- Body of five IEC 60320 C13 outlets in a rack power strip; 40,000 a year.
- Datum: centre of the block's opening, on the panel's outside; z inward (mm).
- Panel: opening 33.5 x 123.6, sheet 1.32 to 1.44 thick with paint. Fitted from outside, without tools. The next block's centre is 128 away.
- C14 plugs: shroud 30.5 x 22.5, blades 4 x 2.
- Three brass bars, 4.4 wide and 112.9 long, their backs at z = 22.6. Each has five pairs of leaves, 24.4 apart, reaching z = 1. The pairs centre on x = ±7, y = -2 (line, neutral) and x = 0, y = 2 (earth) of each outlet. A tab takes each bar 7.3 past its last leaves, toward +y on line and neutral and toward -y on earth. Leaves are formed to a gap of 0.4 and must rest at 1.
- Rear cover: 25.2 wide, its front at z = 22.6, with nibs 3.8 x 4.6 (z = 22.6 to 27.2) reaching x = ±13.2 at y = -50.8, -2 and 46.8.
- Plugs push and pull with 50 N. Flame-retardant, to 55 °C.

Grooves, channels and snaps in one piece call for injection moulding, in PBT-GF30 V0. Two side slides free the arms and the cover's windows.

Each plug groove is 31 x 22.9 mm and 18 mm deep, which leaves 1.5 mm walls at the 24.4 mm pitch. Chamfered corners key the plug.

A 35 x 125 mm rim takes the push. Six arms take the pull. They are walls of the grooves, 1.1 mm thick, and bend into the empty groove during fitting, at about 1% strain. The catch starts at 1.45 mm, past the thickest sheet, so the arms spring back out of the plug's way. Its slope takes up a thicker one.

The bars lie in closed channels 4.9 mm wide with ribs between them. In each leaf pocket a spacer, about 1 mm thick at the contact point, holds the leaves sprung and centred behind the 2.4 mm slot. Six lugs with windows hold the cover. Hollows beside the keyed corners keep the walls even.

The part in FreeCAD (millimetres):

```python
"""Outlet block."""

import math

import FreeCAD as App
import Part
from FreeCAD import Vector

CORNER_R = 0.6
OUTLET_PITCH = 24.4
GANG = 5
OUTLET_Y = [(i - (GANG - 1) / 2) * OUTLET_PITCH for i in range(GANG)]
RIM_W, RIM_L, RIM_H, EDGE_R = 35, 125, 4.2, 0.3
CORE = (23, 15.8, 5, 3)  # width, length, key chamfer, corner radius
GROOVE, GROOVE_DEPTH = (31, 22.9, 7.4, 3.5), 18  # takes a C14 shroud of 30.5 x 22.5 down to its floor
C13_POLES = [(-7, -2), (7, -2), (0, 2)]  # line, neutral, earth
C13_SLOT = (2.4, 5.2)
BODY_W, BODY_L, WALL, NOTCH, NOTCH_R, ROOT_R, DRAFT = 33.2, 122.8, 1.6, 6.5, 1.3, 0.4, 0.5
NOTCH_END = OUTLET_PITCH - GROOVE[1] / 2 - WALL
BODY_KEY = BODY_L / 2 - OUTLET_Y[-1] - NOTCH_END + NOTCH
FLOOR_Z = GROOVE_DEPTH - RIM_H + WALL
CHANNEL_W, CHANNEL_H, HOUSING, BAR_PLAY = 4.9, 7.2, (23, 119.6, 2.8), 0.25  # channels for the bars
POCKET, POCKET_KEY, SPACER_TOP = (6.1, 13), 3.9, 4.2
COVER_Z = FLOOR_Z + CHANNEL_H
ARM_W, ARM_SLIT, ARM_TIP, ARM_ROOT = 7, 1.2, 1.45, 13.4  # snap arms; they clear the coated sheet and spring out of the plug's way
BARB, BARB_TAKE_UP, BARB_RAMP = 0.75, 0.3, 5.5  # the catch slopes, to take up a thick sheet
CATCH_Y = [y - 2 for y in OUTLET_Y[::2]]
LUG_X, LUG_T, LUG_W, LUG_H = 12.7, 1.1, 8, 14.4  # lugs that hold the cover
NIB_W = 3.8
NIB_H = 4.6
NIB_PLAY = 0.2
LEAF_W = 8
LEAF_GAP = 1
WEB_L = 2 * OUTLET_Y[-1] + LEAF_W
TAB_W = 6.3
TAB_SLIT = 1
BAR_L = WEB_L + TAB_SLIT + TAB_W
BARS = [(x, y, 1 if y < 0 else -1) for x, y in C13_POLES]  # each bar's middle, and the end at which its tab stands
SIDES = (1, -1)
UP = Vector(0, 0, 1)


def rounded(width, length, radius=0):
    """Corners (x, y, radius) of a rectangle with round corners."""
    x, y = width / 2, length / 2
    return [(-x, -y, radius), (x, -y, radius), (x, y, radius), (-x, y, radius)]


def keyed(width, length, key, radius):
    """C13 outline: two corners chamfered on the earth side, two rounded."""
    x, y = width / 2, length / 2
    return [
        (-x, -y, radius),
        (x, -y, radius),
        (x, y - key, radius / 2),
        (x - key, y, radius / 2),
        (key - x, y, radius / 2),
        (-x, y - key, radius / 2),
    ]


def cap(corners):
    """Flat face through corners that are each one point or the three points of an arc."""
    edges = []
    for corner, following in zip(corners, corners[1:] + corners[:1]):
        if len(corner) == 3:
            edges.append(Part.Arc(*corner).toShape())
        edges.append(Part.LineSegment(corner[-1], following[0]).toShape())
    return Part.Face(Part.Wire(edges))


def drafted(outline, start, height, taper=DRAFT):
    """Prism on a convex, counterclockwise outline at z = start; it narrows away from there."""
    inset = abs(height) * math.tan(math.radians(taper))
    points = [Vector(x, y, start) for x, y, _ in outline]
    normals = [(b - a).cross(UP).normalize() for a, b in zip(points, points[1:] + points[:1])]
    feet, heads, faces = [], [], []
    for i, point in enumerate(points):
        radius = outline[i][2]
        before, after = normals[i - 1], normals[i]
        miter = (before + after) * (1 / (1 + before.dot(after)))
        centre = point - miter * radius
        rays = [before, (before + after).normalize(), after] if radius else [miter]
        foot = [centre + ray * radius for ray in rays]
        head = [centre + UP * height + ray * (radius - inset) for ray in rays]
        if radius:
            low, high = sorted([foot[0], head[0]], key=lambda v: v.z)
            side = Part.LineSegment(low, high).toShape()
            faces.append(side.revolve(centre, UP, math.degrees(before.getAngle(after))))
        feet.append(foot)
        heads.append(head)
    if taper == 0:
        return cap(feet).extrude(UP * height)
    for i in range(len(points)):
        a, b, c, d = feet[i - 1][-1], feet[i][0], heads[i][0], heads[i - 1][-1]
        faces.append(Part.Face(Part.makePolygon([a, b, c, d, a])))
    return Part.makeSolid(Part.Shell(faces + [cap(feet), cap(heads)]))


def toward_face(outline, start, depth):
    """Drafted prism that narrows from z = start toward the connector face."""
    return drafted(outline, start, -depth)


def edges_at(shape, z):
    """Edges that lie at height z."""
    return [e for e in shape.Edges if all(abs(v.Z - z) < 1e-4 for v in e.Vertexes)]


def both_sides(shape):
    """The shape and its mirror image across the YZ plane."""
    return [shape, shape.mirror(Vector(0, 0, 0), Vector(1, 0, 0))]


def plug_groove():
    """The room for a C14 plug's shroud round one core."""
    core = toward_face(keyed(*CORE), GROOVE_DEPTH - RIM_H, GROOVE_DEPTH)
    core = core.makeFillet(EDGE_R, edges_at(core, -RIM_H))
    groove = drafted(keyed(*GROOVE), -RIM_H, GROOVE_DEPTH).cut(core)
    return groove.makeFillet(ROOT_R, edges_at(groove, GROOVE_DEPTH - RIM_H))


def snap_arms(part, width, places):
    """Frees arms in both side walls of the part in hand, each with a barb behind the sheet"""
    wall, catch = width / 2, ARM_TIP + BARB_TAKE_UP
    inside, top = wall - WALL, ARM_ROOT - ARM_SLIT / 2
    slits = Part.makeBox(
        2 * WALL, ARM_W + 2 * ARM_SLIT, ARM_TIP, Vector(inside, -ARM_W / 2 - ARM_SLIT, 0)
    )
    for s in SIDES:
        middle = s * (ARM_W + ARM_SLIT) / 2
        left, right = middle - ARM_SLIT / 2, middle + ARM_SLIT / 2
        straight = Part.makePolygon([
            Vector(inside, left, top),
            Vector(inside, left, 0),
            Vector(inside, right, 0),
            Vector(inside, right, top),
        ])
        end = Part.Arc(
            Vector(inside, right, top), Vector(inside, middle, ARM_ROOT), Vector(inside, left, top)
        ).toShape()
        slot = Part.Face(Part.Wire(straight.Edges + [end]))
        slits = slits.fuse(slot.extrude(Vector(2 * WALL, 0, 0)))
    slits = slits.removeSplitter()

    profile = [
        (wall, ARM_TIP),
        (wall + BARB, catch),
        (wall + BARB, catch + 0.5),
        (wall - WALL / 2, ARM_TIP + BARB_RAMP),
        (wall - WALL / 2, ARM_TIP),
    ]
    outline = Part.makePolygon([Vector(x, -ARM_W / 2, z) for x, z in profile + profile[:1]])
    barb = Part.Face(outline).extrude(Vector(0, ARM_W, 0))
    for y in places:
        part = part.cut([s.translated(Vector(0, y, 0)) for s in both_sides(slits)])
        part = part.fuse([b.translated(Vector(0, y, 0)) for b in both_sides(barb)])
    return part


def notches(beyond, places, height, taper=0):
    """Hollows beside the key chamfers, which keep the walls even"""
    side, web, leg = BODY_W / 2, NOTCH_END, NOTCH
    outline = [
        (side + beyond, web - leg - beyond, NOTCH_R),
        (side + beyond, web, NOTCH_R),
        (side - leg, web, NOTCH_R),
    ]
    pair = both_sides(drafted(outline, 0, height, taper))
    return [notch.translated(Vector(0, y, 0)) for y in places for notch in pair]


def leaf_pockets():
    """One in the core for each pair of leaves; beside the pin's way a spacer centres them and holds them sprung"""
    depth = COVER_Z + RIM_H - WALL
    middle = C13_POLES[1][0]
    left, right, end = middle - POCKET[0] / 2, middle + POCKET[0] / 2, POCKET[1] / 2
    outer = [
        (left, -end, CORNER_R),
        (right, -end, CORNER_R),
        (right, end - POCKET_KEY, CORNER_R),
        (right - POCKET_KEY, end, CORNER_R),
        (left, end, CORNER_R),
    ]
    spacer = drafted(rounded(LEAF_GAP + 0.1, 2 * WALL - 0.2), WALL - RIM_H, SPACER_TOP + RIM_H - WALL)
    spacers = [
        spacer.translated(Vector(x, y - end * (C13_SLOT[1] / 2 + WALL), 0)) for x, y, end in BARS
    ]
    pockets = both_sides(toward_face(outer, COVER_Z, depth))
    pockets.append(toward_face(rounded(*POCKET, CORNER_R), COVER_Z, depth))
    return Part.makeCompound(pockets).cut(spacers)


# one for each bar, closed at both ends
channel = toward_face(rounded(CHANNEL_W, BAR_L + 2 * BAR_PLAY), COVER_Z, CHANNEL_H)
channels = [channel.translated(Vector(x, y + end * (BAR_L - WEB_L) / 2, 0)) for x, y, end in BARS]
hollow = toward_face(rounded(CHANNEL_W, 2), COVER_Z, CHANNEL_H)  # hollows that keep the walls even
channels += [hollow.translated(Vector(x, -end * (HOUSING[1] / 2 - 1.5 * WALL), 0)) for x, _, end in BARS]

block = toward_face(rounded(RIM_W, RIM_L, CORNER_R), 0, RIM_H)
block = block.makeFillet(EDGE_R, edges_at(block, -RIM_H))
block = block.cut(notches(0, OUTLET_Y, WALL - RIM_H))
body = drafted(keyed(BODY_W, BODY_L, BODY_KEY, GROOVE[3]), 0, FLOOR_Z)
body = body.cut(notches(3, OUTLET_Y[:-1], FLOOR_Z, -DRAFT))  # the last outlet has the body's own key
housing = drafted(rounded(*HOUSING), FLOOR_Z, CHANNEL_H)
block = block.fuse(body).fuse(housing).cut(channels)

groove, pockets = plug_groove(), leaf_pockets()
for y in OUTLET_Y:
    block = block.cut(groove.translated(Vector(0, y, 0))).cut(pockets.translated(Vector(0, y, 0)))
pin_slots = [
    Part.makeBox(*C13_SLOT, WALL, Vector(x - C13_SLOT[0] / 2, y + outlet - C13_SLOT[1] / 2, -RIM_H))
    for x, y in C13_POLES
    for outlet in OUTLET_Y
]
block = snap_arms(block.cut(pin_slots), BODY_W, CATCH_Y)

# lugs with windows for the cover's nibs
lugs = [(s * (LUG_X + LUG_T / 2), y) for s in SIDES for y in CATCH_Y]
lug_post = drafted(rounded(LUG_T + 0.15, LUG_W), FLOOR_Z, LUG_H)
lug_posts = [lug_post.translated(Vector(x, y, 0)) for x, y in lugs]
window_w, window_h = NIB_W + 2 * NIB_PLAY, NIB_H + 2 * NIB_PLAY
windows = [
    Part.makeBox(2 * LUG_T, window_w, window_h, Vector(x - LUG_T, y - window_w / 2, COVER_Z - NIB_PLAY))
    for x, y in lugs
]

result = block.fuse(lug_posts).cut(windows).removeSplitter()
Part.show(result)
```
